Design the removable lid over the electronics of a crop-spraying drone. It covers a 150 mm square opening with 30 mm corner radii. Eight M3 threads surround the opening, 82 mm from its centre on the axes and 100.6 mm on the diagonals, and a foam seal, 1 mm high when squeezed, lies between lid and deck. A satellite antenna, 52 mm across and 35 g, is stuck on top in the middle, and its plug needs a 14 mm way through. The lid sees mist, sun and washing down but no structural load; the shop builds 100 drones a year.

With nothing to carry but a 35 g antenna and the push of the seal, the lid can be thin: 1 mm 6061-T6, cut flat by laser and anodised, about 80 g.

It measures 176 mm square, so it overlaps the opening by 13 mm all round. The corner radius grows by the same 13 mm, to 43 mm, which keeps the sealing band equally wide at the corners. The eight screws run inside that band, 6 mm from the lid's edge and 72 mm apart. Whether 1 mm stays flat enough between them to squeeze the foam evenly should be checked with a hose.

The holes are 3.4 mm, for easy starting of M3 screws. The 14 mm hole in the centre passes the plug, and the antenna then covers it, so it needs no grommet.

CAD program (FreeCAD, mm):

```python
"""Hatch."""

import math

import FreeCAD as App
import Part
from FreeCAD import Vector

COVER_T = 1
HATCH_HOLE = 150
HATCH_W = 176
HATCH_R = 30
HATCH_SCREW_AT = 82
HATCH_LEAD_D = 14
M3_CLEAR = 3.4


def polar(radius, angle):
    return radius * math.cos(math.radians(angle)), radius * math.sin(math.radians(angle))


HATCH_CORNER_SCREW_AT = (HATCH_HOLE / 2 - HATCH_R) * (math.sqrt(2) - 1) + HATCH_SCREW_AT
HATCH_SCREWS = [polar(HATCH_CORNER_SCREW_AT if k % 2 else HATCH_SCREW_AT, 45 * k) for k in range(8)]

plate = Part.makeBox(HATCH_W, HATCH_W, COVER_T, Vector(-HATCH_W / 2, -HATCH_W / 2, 0))
corners = [e for e in plate.Edges if e.BoundBox.ZLength > COVER_T / 2]
plate = plate.makeFillet(HATCH_R + (HATCH_W - HATCH_HOLE) / 2, corners)

holes = [Part.makeCylinder(M3_CLEAR / 2, COVER_T + 2, Vector(x, y, -1)) for x, y in HATCH_SCREWS]
# the satellite antenna's plug passes, and the antenna covers it
holes.append(Part.makeCylinder(HATCH_LEAD_D / 2, COVER_T + 2, Vector(0, 0, -1)))

result = plate.cut(holes)
Part.show(result)
```
